- Upright that joins two rails of a small off-road vehicle's welded frame, close to the suspension.
- Datum: the middle of the lower rail's top face, under the post. The upper rail's underside is 209.2 mm above it, parallel.
- Both rails are S355 square tube, 50.8 mm wide with 7.94 mm wall, and run fore and aft. The workshop keeps this tube in stock.
- One upright face, square to the rails and 25.4 mm from the post's axis, receives either a steering plate or a 12.7 mm thick lug. Both centre 135 mm above the datum.
- Loads: about 8 kN along the post in a hard landing; 3.7 kN sideways at the steering plate.
- Mud and water outside; painted with the frame.
- 48 a year.

Strength does not size this post. With both ends held, 3.7 kN at 135 mm bends it by about 0.11 kN m, less than 10 MPa in a 50.8 mm tube with 7.94 mm wall, and the 8 kN along it adds about as little.

The neighbours and the stock rack decide instead. The same S355 tube as the rails puts its face exactly 25.4 mm from the axis, where the plate or lug has to lie, and its sides flush with the rails' sides. The thick wall also gives the lug's weld something solid to bite on. A second, lighter section would save little mass and add another stock item.

So the part is one sawn length, 209.2 mm, square at both ends, without holes. It fits between the rails either way up, and all four posts are the same. The weld all round closes the tube against water.

The part in build123d (millimetres):

```python
"""Frame post."""

from math import radians, tan
from build123d import *

TUBE = 50.8
TUBE_WALL = 7.938
TUBE_CORNER = 9.5
BALL_SPAN = 260
HOME = Location()
CUT = Mode.SUBTRACT


def drill(screws, d, depth, frame=HOME):
    """Holes along screws, from under their heads; frame is where the open piece stands among them."""
    with Locations(*[frame.inverse() * p * Pos(0, 0, -depth / 2) for p in screws]):
        Cylinder(d / 2, depth, mode=CUT)


def box_tube(z0, z1, w=TUBE, h=TUBE, wall=TUBE_WALL, corner=TUBE_CORNER, mitres=(0, 0)):
    """Square tube along z; a mitre moves its end by tan(mitre) times x."""
    with BuildSketch(Plane.XY.offset(z0 - w)) as section:
        RectangleRounded(w, h, corner)
        RectangleRounded(w - 2 * wall, h - 2 * wall, corner - wall, mode=CUT)
    extrude(section.sketch, z1 - z0 + 2 * w)
    for z, mitre, keep in ((z0, mitres[0], Keep.TOP), (z1, mitres[1], Keep.BOTTOM)):
        split(bisect_by=Plane((0, 0, z), z_dir=(-tan(radians(mitre)), 0, 1)), keep=keep)


POST_L = BALL_SPAN - TUBE


def member(length, place=HOME, *threads, h=TUBE, mitres=(0, 0)):
    """A frame tube, with the screws that are tapped into its wall: (screws, thread, how far their heads stand off)."""
    with BuildPart() as tube:
        box_tube(0, length, h=h, mitres=mitres)
        for screws, d, standoff in threads:
            drill(screws, d, standoff + 2 * TUBE_WALL, place)
    return tube.part


result = member(POST_L)
```
